Design the piece that touches the work on a vacuum cup for glossy or finely grained mouldings of up to 120 °C: it must seal on them and leave no visible mark. It sits on a round rubber lip 35 mm across, where adhesive holds the outer 3 mm; behind it lies a conical mouth that deepens to 3.7 mm at a flat roof 9 mm across, with a 4.2 mm air hole on the axis, and the rubber skirt flattens toward it under vacuum. From the lip toward the work there is room for 4 mm. The cup pulls with up to 23 N at 0.65 bar below ambient, and yearly demand is 100,000.

Gloss is marked by narrow, hard contact, so the face is a plain flat ring of soft sponge without ribs or grooves. Closed-cell silicone sponge stands 120 °C, and air can't pass through its rim as it would through open cells.

The outside matches the lip at 35 mm, which puts the seal as far out as the lip can back it. The 12 mm hole leaves 3.9 mm all round the air hole, so the sponge isn't drawn over it. The ring still reaches far enough inward to be a soft stop for the flattening skirt. At 2.5 mm thick, a squeeze of 25 to 40 % gives 0.6 to 1.0 mm to take up grain; marking and sealing need tests on real surfaces.

The sheet is bought sliced to thickness. A steel-rule die cuts hole and rim in one stroke, which keeps them concentric and suits 100,000 a year with a cheap tool.

The model, in build123d:

```python
"""Face ring. The flat sponge ring that touches the work; its bonded side is z = 0."""

from build123d import *

LIP_D = 35
RING_HOLE_D = 12
RING_T = 2.5
LIP_R = LIP_D / 2

with BuildPart() as ring:
    with BuildSketch():
        Circle(LIP_R)
        Circle(RING_HOLE_D / 2, mode=Mode.SUBTRACT)
    extrude(amount=RING_T)

result = ring.part
```
